Cabinet doors 15 mm thick turn on upright 6 mm steel pins, and this part is the bearing, the same at the top and bottom of each door. It sits in a blind hole 9 across and 9 deep in a painted MDF board. The lower one carries the 1.1 kg door 3 mm above the board, with the pin reaching 7 mm below the door's edge; at the upper one the door's edge must run free 4 mm from the board, while the pin goes to the bottom of the hole. Someone leaning on an open door puts about 310 N sideways on each pin. It runs dry, in litter dust and damp, and 40,000 are needed a year.

Nylon (PA6) runs dry on steel and doesn't rust, and 40,000 a year pays for a small injection mould.

A flange 12 across and 3 thick sets the door's height at the bottom. At the top it leaves 1 mm to the door, so one shape serves both places. It also stays within the door's 15 mm thickness.

The shank is 8 long, 1 mm short of the hole's bottom, so the flange always seats. It tapers slightly from 9 mm to lead in. Eight straight ribs, 9.3 across, bite 0.15 mm into the MDF on each side and hold it without glue.

The bore goes right through, as the upper pin needs. It is 6.4 at the far end and opens to about 6.6 at the flange, which is the mould's draft. With 7 mm of pin in it, 310 N gives 310 / (6 x 7), about 7 MPa, which nylon bears.

The model, in CadQuery:

```python
"""Pivot bush. The flange seats on z = 0; the drafted shank leads in, and the straight ribs grip."""

import math

import cadquery as cq

BUSH_FLANGE_D, BUSH_FLANGE = 12, 3
BUSH_D = 9
BUSH_L = 8
BUSH_BORE = 6.4
RIBS, RIB_D, RIB_R, RIB_L = 8, 9.3, 0.6, 6.5  # on the bush; they bite into the board
BORE_DRAFT = 0.6

shank = (
    cq.Workplane("XZ")
    .polyline([(0, 0), (BUSH_D / 2, 0), (BUSH_D / 2 - 0.08, BUSH_L), (0, BUSH_L)])
    .close()
    .revolve(360, (0, 0, 0), (0, 1, 0))
    .faces(">Z")
    .edges()
    .chamfer(0.4)
)
ribs = (
    cq.Workplane("XY")
    .polarArray(RIB_D / 2 - RIB_R, 180 / RIBS, 360, RIBS)
    .circle(RIB_R)
    .extrude(RIB_L)
)
flange = cq.Workplane("XY").circle(BUSH_FLANGE_D / 2).extrude(-BUSH_FLANGE)

# the bore widens towards the flange
bore_end_r = BUSH_BORE / 2 + (BUSH_L + BUSH_FLANGE) * math.tan(math.radians(BORE_DRAFT))
bore = (
    cq.Workplane("XZ")
    .polyline([(0, -BUSH_FLANGE), (bore_end_r, -BUSH_FLANGE), (BUSH_BORE / 2, BUSH_L), (0, BUSH_L)])
    .close()
    .revolve(360, (0, 0, 0), (0, 1, 0))
)

result = shank.union(ribs).union(flange).cut(bore)
```
